This rear half of a toy robot radio's case, 100,000 a year, holds battery, antenna and controls; heights are from the floor, x leftward from the mid-plane, depths back from the seam, the outer back at 22. The front half offers screw bosses 15.5 before the seam at x ±15, height 137 and x ±13, height 49.7, and for a locating lip a rebate 0.7 mm in from the outside and 1.7 mm deep, left out at the shoulders; arm pegs in the seam at height 125.3 are 14 mm at the side walls and 11 at x ±22; a 6.3 mm antenna stands at x 33.6, depth 11, screwed at height 66.5. From behind come a 48.5 x 26.5 x 17.5 mm battery with a 4.5 mm snap on its end, low down, buttons of 16 x 20 at x 18 and 14 x 12 at x -18, both at height 82, and an 8 mm stem at x 0, height 112. A 58 x 28 x 1.8 mm door closes over the battery: two 6 mm tongues at x ±15 hook in below, and an ear 10.5 mm wide above takes an M2.5 screw at x 0, height 46.5, into a 3.5 x 4 mm insert. Pulls reach 67 N and pushes 50 N.

ABS, moulded with 1.5 mm walls and drawn to the back, lets the battery bay, button pockets and screw wells all form in one direction. Only the antenna hole and the foot pads need slides.

The bay is 54 mm long for 53 mm of battery and snap. Each button has a pocket with 1.2 mm walls and a floor of two 1.4 mm ledges, which take the 50 N push. Four tubes 7.9 mm across reach forward to the front half's bosses.

The antenna's 67 N acts 9.5 mm from the root of its boss. Alone, the boss would see about 43 MPa, which is all ABS bears, so ribs tie it to the floor and the side wall. Ribs 2.2 mm thick carry the pegs' inner ends and stand on the button pockets.

A pull on an arm held forward is estimated at 40 MPa near an upper screw tube. That has no margin and must be tested.

CAD program (CadQuery, mm):

```python
"""Rear shell."""

from math import copysign, hypot, radians, tan
import cadquery as cq

WALL, RIB, EDGE_R = 1.5, 1, 1
DRAFT, PIN_DRAFT = 1, 0.5
TORSO_X, TORSO_Z0, TORSO_Z1 = 42.3, 57.3, 146
WAIST_X = 28.2
BASE_X, BASE_Z0, BASE_Z1 = 33.9, 6, 42
FOOT_X0, FOOT_X1, FOOT_Z0, FOOT_Z1 = 35, 55.3, 1.8, 22.3
LIP_T = 0.65
LIP_H = 1.5
LEAD_IN = 0.3
PAD_X, PAD_W, PAD_L = 45.3, 6.5, 4
STUD_Z = 49.7
BACK_Y, BACK_DRAFT, HEEL_DRAFT = 22, 4, 4
HEEL_TOP_Y, HEEL_Y = 18, 24.5
BAY_X, BAY_Y, BAY_Z0, BAY_Z1, BAY_WALL = 27, -2.8, 12, 39.2, 1.2  # for a 9 V block and its snap
DOOR_X = 29
DOOR_T = 1.8
DOOR_PLAY = 0.2
DOOR_SCREW_Z = 46.5
EAR_W = 10.5
TONGUE_X = 15
TONGUE_W = 6
NOSE_D, NOSE_L, NOSE_FLARE, NICK_D = 5.6, 6, 12, 7
INSERT_D, INSERT_L = 3.5, 4
DOOR_Y, DOOR_SEAT_Y = BACK_Y - DOOR_T, BACK_Y - DOOR_T - NOSE_L
PILOT_D = 2
CLEAR_D = 2.9
BOSS_D = 5.2
BOSS_Y = -15.5
TUBE_D, TUBE_BORE = 7.9, 5.5
CASE_SCREWS = [(-15, 137), (15, 137), (-13, STUD_Z), (13, STUD_Z)]
SHOULDER_Z = 125.3
PEG_D = 14
SPIGOT_D = 11
PEG_PLAY = 0.2
FLANGE_D = 18
SEAT_T = 2.5
CRADLE_X = 22
REAR_CRADLE_T = 2.2
CRADLE_Y = -3.4
FORK_W = 14.5
FORK_CHEEK = 3.5
SEAT_X, FORK_Z0 = TORSO_X - SEAT_T, SHOULDER_Z - FORK_W / 2 - FORK_CHEEK
ANTENNA_X = 33.6
ANTENNA_Y = 11
ANTENNA_D = 6.3
ANTENNA_SCREW_Z = 66.5
ANTENNA_FOOT_T = 2
NOTCH_X = 19
NOTCH_Z = 113.5
TALK_X = 18
TALK_Z = 82
TALK_W = 16
TALK_H = 20
KEY_X = -18
KEY_Z = 82
KEY_W = 14
KEY_H = 12
DISH_D = 25
DISH_DEPTH = 2.5
POCKET_Y = 8
HOOK_Y = 6.6
CAP_WALL = 1.2
CONTROL_PLAY = 0.2
LEG_W = 4
SLIT_W = 1.2
WHEEL_X = 0
WHEEL_Z = 112
WHEEL_STEM_D = 8
CELL_L = 48.5
CELL_W = 26.5
CELL_STUD_H = 3
SNAP_T = 4.5
CELL_X0 = -(CELL_L + SNAP_T) / 2
CELL_Z = BAY_Z0 + CELL_W / 2
BAY_Z = (BAY_Z0 + BAY_Z1) / 2
SNAP_X = CELL_X0 + CELL_L


def facing(y, way, x=0, z=0):
    """A workplane at y, about (x, z), that looks to the back (way > 0) or to the front; its y is up."""
    way = 1 if way > 0 else -1
    return cq.Workplane(cq.Plane(origin=(x, y, z), xDir=(-way, 0, 0), normal=(0, way, 0)))


def slab(x0, x1, z0, z1, y0, y1, draft=DRAFT):
    """A block that has these sizes at y0 and narrows toward y1."""
    width, height, length = abs(x1 - x0), z1 - z0, abs(y1 - y0)
    loss = 2 * length * tan(radians(draft))
    return (
        facing(y0, y1 - y0, (x0 + x1) / 2, (z0 + z1) / 2)
        .rect(width, height)
        .workplane(offset=length)
        .rect(width - loss, height - loss)
        .loft(ruled=True)
    )


def post(x, z, d, y0, y1, flare=PIN_DRAFT):
    """A round post that is d across at y0 and widens toward y1."""
    length = abs(y1 - y0)
    start, way = cq.Vector(x, y0, z), cq.Vector(0, copysign(1, y1 - y0), 0)
    if flare:
        solid = cq.Solid.makeCone(d / 2, d / 2 + length * tan(radians(flare)), length, start, way)
    else:
        solid = cq.Solid.makeCylinder(d / 2, length, start, way)
    return cq.Workplane(obj=solid)


def rib(x0, x1, z0, z1, y0, y1):
    """A rib between two points of the front view, RIB thick at y0; it thickens toward y1."""
    dx, dz = (RIB / 2, 0) if x0 == x1 else (0, RIB / 2)
    return slab(x0 - dx, x1 + dx, z0 - dz, z1 + dz, y0, y1, -PIN_DRAFT)


def pilot(x, y, z, depth):
    """The cored hole for a tapping screw, with its lead-in, from (x, y, z) to the back."""
    r = PILOT_D / 2
    return turned([(0, 0), (r + 0.3, 0), (r, 0.4), (r - depth * tan(radians(PIN_DRAFT)), depth), (0, depth)], x, y, z)


def across(points, x0=-60, x1=60):
    """A side profile of (y, z) points, drawn from x0 to x1."""
    return cq.Workplane("YZ", origin=(x0, 0, 0)).polyline(points).close().extrude(x1 - x0)


def turned(points, x, y, z):
    """A body of revolution from (radius, y) points, about the line along y through (x, y, z)."""
    return cq.Workplane("XY", origin=(x, y, z)).polyline(points).close().revolve(360, (0, 0), (0, 1))


def softened(shape, *cuts, radius=EDGE_R):
    """The shape less the cuts, with all edges rounded but those that lie in the seam."""
    for cut in cuts:
        shape = shape.cut(cut)
    if radius:
        shape = shape.edges().filter(lambda e: abs(e.Center().y) > 0.01).fillet(radius)
    return shape


def over_slope(y0, z0, y1, z1, inset, x0=-60, x1=60):
    """All that lies over the slope through two (y, z) points, lowered square to itself by inset."""
    rate = (z1 - z0) / (y1 - y0)
    drop = inset * hypot(1, rate)
    near, far = min(y0, y1) - 4, max(y0, y1) + 4
    top = max(z0, z1) + 8 + 4 * abs(rate)
    return across([(near, z0 + (near - y0) * rate - drop), (far, z0 + (far - y0) * rate - drop), (far, top), (near, top)], x0, x1)


def seam_band(inset, y, lead_in=0):
    """The outline of the seam, drawn in by inset, from the seam to y."""
    i = inset
    half = [(FOOT_X0 + i, BASE_Z0 + i), (FOOT_X0 + i, FOOT_Z0 + i), (FOOT_X1 - i, FOOT_Z0 + i), (FOOT_X1 - i, FOOT_Z1 - i), (BASE_X - i, FOOT_Z1 - i),
            (BASE_X - i, BASE_Z1 - i), (WAIST_X - i, BASE_Z1 - i), (WAIST_X - i, TORSO_Z0 + i), (TORSO_X - i, TORSO_Z0 + i), (TORSO_X - i, TORSO_Z1 - i)]
    band = facing(0, y).polyline(half + [(-x, z) for x, z in reversed(half)]).close().extrude(abs(y))
    if inset < WALL:
        band = band.edges("|Y").fillet(0.5)
    if lead_in:
        band = band.faces("<Y").edges().chamfer(lead_in)
    return band


def shoulder_corners(play):
    """Where the lip and its rebate are left out, so that the seats keep their whole wall."""
    return [slab(side * (NOTCH_X - play), side * (TORSO_X + 1), NOTCH_Z - play, TORSO_Z1 + 1, 1, -LIP_H - 1, 0) for side in (-1, 1)]


def rear_form(inset):
    """Back, waist, base and heels: the outside, or with inset the room within."""
    i, radius = inset, 0 if inset else EDGE_R
    heel_back = over_slope(HEEL_TOP_Y, FOOT_Z1 - 1, HEEL_Y, FOOT_Z0 + 2, i)
    form = (
        softened(slab(-TORSO_X + i, TORSO_X - i, TORSO_Z0 + i, TORSO_Z1 - i, 0, BACK_Y - i, BACK_DRAFT), radius=radius)
        .union(softened(slab(-WAIST_X + i, WAIST_X - i, BASE_Z1 - 6, TORSO_Z0 + 6, 0, BACK_Y - i), radius=radius / 2))
        .union(softened(slab(-BASE_X + i, BASE_X - i, BASE_Z0 + i, BASE_Z1 - i, 0, BACK_Y - i), radius=radius * 0.7))
    )
    for side in (-1, 1):
        heel = slab(side * (FOOT_X0 + i), side * (FOOT_X1 - i), FOOT_Z0 + i, FOOT_Z1 - i, 0, HEEL_Y + 2, HEEL_DRAFT)
        form = form.union(softened(heel, heel_back, radius=radius))
        form = form.union(slab(side * (BASE_X - 5), side * (FOOT_X0 + 5), BASE_Z0 + i, FOOT_Z1 - i, 0, HEEL_TOP_Y - 1 - i, HEEL_DRAFT))
    return form


def sole_pads(y):
    """A small pad under each foot."""
    height = FOOT_Z0 + WALL
    grown = height * tan(radians(2))
    sole = cq.Sketch().rect(PAD_W, PAD_L).vertices().fillet(0.8)
    root = cq.Sketch().rect(PAD_W + 2 * grown, PAD_L + 2 * grown).vertices().fillet(0.8 + grown)
    pads = [
        cq.Workplane("XY", origin=(x, y, 0)).placeSketch(sole, root.moved(cq.Location(cq.Vector(0, 0, height)))).loft(ruled=True)
        for x in (-PAD_X, PAD_X)
    ]
    return pads[0].union(pads[1])


def peg_seats():
    """Round seats for the arms' pegs, in the side walls and in the cradles."""
    wall_seat = cq.Workplane("YZ", origin=(SEAT_X - 0.5, 0, SHOULDER_Z)).circle((PEG_D + PEG_PLAY) / 2).extrude(4)
    cradle_seat = cq.Workplane("YZ", origin=(CRADLE_X - 2, 0, SHOULDER_Z)).circle((SPIGOT_D + PEG_PLAY) / 2).extrude(4)
    return wall_seat.union(cradle_seat).mirror("YZ", (0, 0, 0), union=True)


def seat_pad(side, y):
    """Thickens the side wall at a peg, and gives the flange a square face to run on."""
    half = FLANGE_D / 2 + 0.5
    return slab(side * SEAT_X, side * (TORSO_X + 1), SHOULDER_Z - half, SHOULDER_Z + half, 0, y, -PIN_DRAFT)


def open_slot(x, width, mouth):
    """A slot across a shoulder's rib, from the peg's axis out to the rib's edge at y = mouth, where it is flared."""
    way = copysign(1, mouth)
    side = [(0, width / 2), (mouth - 1.5 * way, width / 2 + 0.03), (mouth + way, width / 2 + 1.2)]
    return across([(y, SHOULDER_Z + z) for y, z in side] + [(y, SHOULDER_Z - z) for y, z in reversed(side)], x - 2, x + 2)


def door_room(play):
    """The room of the battery door with its ear, grown by play."""
    door = (
        facing(DOOR_Y, 1, 0, BAY_Z)
        .rect(2 * (DOOR_X + play), BAY_Z1 - BAY_Z0 + 0.8 + 2 * play)
        .extrude(DOOR_T + 1)
        .edges("|Y")
        .fillet(1 + play)
    )
    ear = facing(DOOR_Y, 1, 0, DOOR_SCREW_Z - EAR_W / 2).slot2D(2 * (EAR_W + play), EAR_W + 2 * play, 90).extrude(DOOR_T + 1)
    return door.union(ear)


def cap_block(x, z, w, h, grown, y, draft):
    """The plan of a push button as it is at its barbs, grown on all sides and drawn back to y."""
    return slab(x - w / 2 - grown, x + w / 2 + grown, z - h / 2 - grown, z + h / 2 + grown, HOOK_Y, y, draft)


BUTTONS = {"talk": (TALK_X, TALK_Z, TALK_W, TALK_H), "key": (KEY_X, KEY_Z, KEY_W, KEY_H)}


def bay():
    return slab(-BAY_X, BAY_X, BAY_Z0, BAY_Z1, BAY_Y, BACK_Y + 1, -PIN_DRAFT)


def key_dish():
    """A finger dish round the sunken key."""
    return post(KEY_X, KEY_Z, DISH_D, BACK_Y - DISH_DEPTH, BACK_Y + 1, 45)


def pocket(x, z, w, h):
    """A push button's pocket; a window between the two ledges of its floor passes the legs and the stem."""
    room = cap_block(x, z, w, h, CONTROL_PLAY, BACK_Y + 1, -PIN_DRAFT)
    for side in (-1, 1):
        room = room.cut(slab(x - w, x + w, *sorted((z + side * (LEG_W / 2 + SLIT_W), z + side * h)), HOOK_Y, POCKET_Y))
    return room


def rear_skin():
    """The rear shell as seen from outside, with the battery bay, the wells of the case screws and the controls' pockets."""
    skin = (
        rear_form(0)
        .cut(bay())
        .cut(door_room(DOOR_PLAY))
        .cut(post(0, DOOR_SCREW_Z + EAR_W / 2, NICK_D, DOOR_Y, BACK_Y + 1, 5))  # for a fingernail
    )
    for x, z in CASE_SCREWS:
        skin = skin.cut(post(x, z, TUBE_BORE, BOSS_Y + WALL, BACK_Y + 1))
    skin = (
        skin.cut(post(0, DOOR_SCREW_Z, NOSE_D + 1, DOOR_SEAT_Y, DOOR_Y + 0.5, NOSE_FLARE + 1))
        .cut(post(0, DOOR_SCREW_Z, INSERT_D, DOOR_SEAT_Y - INSERT_L - 1.5, DOOR_SEAT_Y + 1, 0))
        .cut(key_dish())
    )
    for button in BUTTONS.values():
        skin = skin.cut(pocket(*button))
    return skin


def rear_cradle(x, button):
    """A rib from the back and the roof whose cheeks reach round a peg's inner end. Its heel stands on the whole depth of a button's pocket."""
    _, z, _, h = BUTTONS[button]
    inside, top, heel = BACK_Y - 1, TORSO_Z1 - WALL - 1, z + h / 2 + CONTROL_PLAY + CAP_WALL
    sunk = heel - CAP_WALL / 2
    return (
        slab(x - REAR_CRADLE_T / 2, x + REAR_CRADLE_T / 2, sunk, TORSO_Z1, CRADLE_Y, inside, -PIN_DRAFT)
        .intersect(across([(CRADLE_Y, FORK_Z0), (HOOK_Y, heel), (HOOK_Y, sunk), (inside, sunk), (inside, top), (0, TORSO_Z1 - 1), (0, top), (CRADLE_Y, top - 1)]))
        .cut(key_dish())
        .cut(open_slot(x, SPIGOT_D + PEG_PLAY, CRADLE_Y))
    )


def make_rear_shell():
    inside, foot_y, bore = BACK_Y - 1, ANTENNA_Y + ANTENNA_FOOT_T / 2, WHEEL_STEM_D / 2 + 0.4
    room = (
        rear_form(WALL)
        # Walls of the bay, the seat of the door's ear, and the boss of its insert
        .cut(slab(-BAY_X - BAY_WALL, BAY_X + BAY_WALL, BAY_Z0 - BAY_WALL, BAY_Z1 + BAY_WALL, 0, inside, -PIN_DRAFT))
        .cut(slab(-BASE_X, BASE_X, BAY_Z0 - BAY_WALL, BAY_Z1 + 1, DOOR_Y - 1.2, inside, 0))
        .cut(slab(-EAR_W / 2 - 1.6, EAR_W / 2 + 1.6, BAY_Z1 + 1, DOOR_SCREW_Z + (EAR_W + NICK_D) / 2 + 1.6, DOOR_Y - 1.6, inside, 0))
        .cut(post(0, DOOR_SCREW_Z, NOSE_D + 3.2, DOOR_SEAT_Y - WALL, inside, NOSE_FLARE))
        .cut(post(0, DOOR_SCREW_Z, 2 * INSERT_D, DOOR_SEAT_Y - INSERT_L - 2.8, inside, DRAFT))
        # The antenna's boss, braced to the floor and the side wall
        .cut(post(ANTENNA_X, ANTENNA_SCREW_Z, BOSS_D, foot_y, inside))
        .cut(rib(ANTENNA_X, ANTENNA_X, TORSO_Z0, ANTENNA_SCREW_Z, foot_y + 0.5, inside))
        .cut(rib(ANTENNA_X, TORSO_X, ANTENNA_SCREW_Z, ANTENNA_SCREW_Z, foot_y + 0.5, inside))
        # Walls of the pockets and the dish, a collar for the wheel's stem, and the pegs' seats
        .cut(cap_block(*BUTTONS["talk"], CONTROL_PLAY + CAP_WALL, inside, -PIN_DRAFT))
        .cut(cap_block(*BUTTONS["key"], CONTROL_PLAY + CAP_WALL, inside, -PIN_DRAFT))
        .cut(post(KEY_X, KEY_Z, DISH_D + 1.4, BACK_Y - DISH_DEPTH - WALL, inside, 45))
        .cut(post(WHEEL_X, WHEEL_Z, 2 * (bore + CAP_WALL), BACK_Y - 4, inside, DRAFT))
        .cut(seat_pad(-1, inside))
        .cut(seat_pad(1, inside))
    )
    shell = rear_skin().cut(room).union(rear_cradle(-CRADLE_X, "key")).union(rear_cradle(CRADLE_X, "talk"))

    # the bay's floor lies before the seam
    floor = slab(-BAY_X - BAY_WALL, BAY_X + BAY_WALL, BAY_Z0 - BAY_WALL, BAY_Z1 + BAY_WALL, 0, BAY_Y - BAY_WALL, PIN_DRAFT)
    shell = shell.union(floor.cut(bay()))

    # tubes that reach the front shell's bosses
    for x, z in CASE_SCREWS:
        tube = (
            post(x, z, TUBE_D, BOSS_Y, inside)
            .cut(post(x, z, TUBE_BORE, BOSS_Y + WALL, BACK_Y + 1))
            .cut(post(x, z, CLEAR_D, BOSS_Y - 1, BOSS_Y + WALL + 1, 0))
        )
        shell = shell.union(tube)

    # locating lip
    lip = seam_band(WALL - LIP_T, -LIP_H, LEAD_IN).cut(seam_band(WALL, -LIP_H - 1))
    for corner in shoulder_corners(LEAD_IN):
        lip = lip.cut(corner)
    shell = shell.union(lip)

    shell = (
        shell.cut(peg_seats())
        .cut(turned([(0, 1), (bore + 1.5, 1), (bore, -0.5), (bore + 0.05, -5), (0, -5)], WHEEL_X, BACK_Y, WHEEL_Z))
        .cut(pilot(ANTENNA_X, foot_y, ANTENNA_SCREW_Z, BACK_Y - WALL - foot_y))
        .cut(slab(SNAP_X - CELL_STUD_H - 0.5, BAY_X - 0.3, CELL_Z - 1, CELL_Z + 8, BAY_Y - 2, BAY_Y + 1, 0))  # the snap's plug is fed through here
    )
    for side in (-1, 1):  # slots that take the door's tongues
        half = TONGUE_W / 2 + 0.5
        shell = shell.cut(slab(side * TONGUE_X - half, side * TONGUE_X + half, BAY_Z0 - 3, BAY_Z0 + 0.5, BAY_Y - 2, DOOR_Y + DOOR_PLAY, PIN_DRAFT))
    antenna_hole = cq.Workplane("XY", origin=(ANTENNA_X, ANTENNA_Y, TORSO_Z1)).circle(ANTENNA_D / 2 + 0.1).extrude(-4)
    return shell.cut(antenna_hole).union(sole_pads(HEEL_Y - PAD_L - 1))


result = make_rear_shell()
```
